This is the moving plate of a spring-applied holding brake. Six springs on a 112 mm circle push it with 210 N each against a friction disc, whose lining runs from 82 to 102 mm diameter. A coil in a ring pocket, 71 to 100 mm across, pulls it back by 0.2 mm against a steel body of 124 mm diameter and 54 mm bore.

The plate must not turn: up to 23 N m of friction goes into three fixed 9 mm spacers, also on the 112 mm circle, at 30, 150 and 270 degrees. A 52 mm bearing has to pass through the middle when the motor is opened. The gap depends directly on this plate's thickness. Lining dust is about; 4,000 a year.

The plate closes the coil's magnetic circuit, so it is mild steel, S235, and covers the body's full 124 mm. At 6 mm thick its section at the inner pole is π x 71 x 6 = 1,340 mm², against 1,670 mm² of pole face. The steel there works a quarter harder than the pole; a thinner plate would choke the pull.

It is a flat outline, so it is laser cut, then ground on both sides to hold the thickness within 0.01 mm.

Three notches, 9.3 mm wide and open to the edge, straddle the spacers with 0.3 mm of play. Each spacer takes about 23 / (3 x 0.056) = 137 N, while the plate slides freely. The notches end at 51.35 mm radius, just outside the lining. A 54 mm bore clears the bearing by 1 mm all round.

CAD program (CadQuery, mm):

```python
"""Brake armature."""

import math
import cadquery as cq

BRAKE_D = 124
BRAKE_BORE = 54
BRAKE_R, BRAKE_SCREWS_FROM = 56, 30  # circle of springs and screws
ARMATURE_T = 6
NOTCH_W = 9.3


def brake_plate(bore, first_notch, thickness):
    return (
        cq.Workplane("XY")
        .circle(BRAKE_D / 2)
        .circle(bore / 2)
        .extrude(thickness)
        .polarArray(BRAKE_R + 5, first_notch, 360, 3)
        .slot2D(10 + NOTCH_W, NOTCH_W)
        .cutBlind(thickness)
        .edges("|Z")
        .filter(lambda e: math.hypot(e.Center().x, e.Center().y) > BRAKE_D / 2 - 0.1 and abs(e.Center().y) > 0.1)
        .fillet(1)
    )


armature = brake_plate(BRAKE_BORE, BRAKE_SCREWS_FROM, ARMATURE_T)

result = armature
```
